This part hangs a ceiling fan from a flat steel ceiling plate, whose 40 mm wide arm ends 68 mm either side of the axis and whose underside is 40 mm above the centre of a 48 mm ball. The ball sits on a 20 mm rod, must swivel 15° each way and go in from the side with the rod attached, and has an upright slot, 13 mm wide and 14.5 mm from the axis at its floor, through which the part must stop it turning. The hanging fan weighs 72 N, but 320 N must be borne, with 1.9 N m about the axis either way; two M4 weld nuts, 2.95 mm high with 6 mm pilots, go underneath 28 mm from the axis and rest on a canopy floor 17.4 mm below the ball's centre, where the canopy leaves a radius of 47 mm, widening to 72 mm at the plate; an M4 earth screw is also needed, and 30,000 parts a year.

The part is a hat-shaped strip of 3 mm S235 steel, made in a progressive die and zinc-plated, with its feet spot-welded to the plate. Its floor holds a seat bevelled at 60°, which the ball touches at a radius of 20.8 mm. A 21 mm opening lets the 20 mm rod in from the side.

A 12 mm wide tab, bent out of one arm, reaches to 19 mm from the axis and so stands 5 mm deep in the ball's slot. Its nose is rounded to find the slot. At about 21.5 mm, 1.9 N m is 88 N. A level seat holds the ball against about 1.5 × 72 = 108 N towards the opening; tilted 15° that way, only 85 N, so on slopes the opening must face uphill.

The tab's window leaves 21 mm of arm. At 320 N each arm carries 160 N at a lever of about 27 mm: 160 × 27 / 31.5 = 137 MPa, below the yield of 235 MPa. The other arm has the earth screw's hole.

CAD program (CadQuery, mm):

```python
"""Hanger bracket. z = 0 is the underside of its floor, 14.45 mm below the ball's centre.

CEILING and the names that end in _Z are heights in the whole fan.
"""

import math
import cadquery as cq

CANOPY_Z = 367
BALL_Z = 385
CEILING = 428
WELD_NUT = {3: (7.5, 2.45, 4.5), 4: (9, 2.95, 6)}
THIN = 0.6
KEY_R = 28
BALL_R = 24
CEILING_T = 3
BRACKET_T, BRACKET_W, ARM_X, FOOT_X, TAB_W, TAB_X, TAB_NOSE, WINDOW_W, WINDOW = 3, 40, 39, 63, 12, 19, 1.5, 19, (9.5, 38)
SEAT_SLOPE, SEAT_HOLE, SEAT_RIM, SEAT_GAP = 60, 40, 31, 21
EARTH_AT = (-10, 18)
BRACKET_Z, FOOT_Z = CANOPY_Z + THIN + WELD_NUT[4][1], CEILING - CEILING_T


def profile(width, *corners):
    """A strip of a width through corners (x, z), rounded where a radius follows."""
    strip = cq.Workplane("XZ").polyline([corner[:2] for corner in corners]).close().extrude(width / 2, both=True)
    for x, z, *radius in corners:
        if radius:
            strip = strip.edges("|Y").edges(cq.NearestToPointSelector((x, 0, z))).fillet(*radius)
    return strip


def seat_radius(z):
    """Of the cone that the ball lies in, at a height in the bracket."""
    slope = math.radians(SEAT_SLOPE)
    return (BALL_R - (BALL_Z - BRACKET_Z - z) * math.cos(slope)) / math.sin(slope)


t, top, tab = BRACKET_T, FOOT_Z - BRACKET_Z, BALL_Z - BRACKET_Z - BRACKET_T / 2
bracket = (
    profile(BRACKET_W, (0, 0), (ARM_X + t, 0, 2 * t), (ARM_X + t, top - t, t), (FOOT_X, top - t), (FOOT_X, top),
            (ARM_X, top, 2 * t), (ARM_X, t, t), (0, t))
    .edges("|Z").edges(">X").fillet(6)
    .mirror("YZ", union=True)
    .union(cq.Workplane("XY").circle(SEAT_RIM).extrude(t))
    .copyWorkplane(cq.Workplane("XY", origin=(0, 0, t)))
    .pushPoints([(0, 0)])
    .cskHole(SEAT_HOLE, 2 * seat_radius(t), 180 - 2 * SEAT_SLOPE)
)

# the rod's way in
bracket = bracket.cut(cq.Workplane("XY").box(SEAT_GAP, SEAT_RIM, t, centered=(True, False, False)))

window = (
    cq.Workplane("YZ", origin=(ARM_X, 0, sum(WINDOW) / 2))
    .rect(WINDOW_W, WINDOW[1] - WINDOW[0])
    .extrude(t)
    .edges("|X").fillet(t / 2)
)
bracket = bracket.cut(window)

# The tab stands in the ball's slot and takes the motor's torque; its round nose finds the slot
bracket = bracket.union(
    profile(TAB_W, (ARM_X, WINDOW[0]), (ARM_X + t, WINDOW[0]), (ARM_X + t, tab + t, 1.8 * t), (TAB_X, tab + t),
            (TAB_X, tab), (ARM_X, tab, 0.8 * t))
    .edges("|Z").edges("<X").fillet(TAB_NOSE)
)

earth = cq.Workplane("YZ", origin=(-ARM_X, 0, 0)).center(*EARTH_AT).circle(4 / 2).extrude(-t)
keys = cq.Workplane("XY").pushPoints([(KEY_R, 0), (-KEY_R, 0)]).circle(WELD_NUT[4][2] / 2).extrude(t)

result = bracket.cut(earth).cut(keys)
```
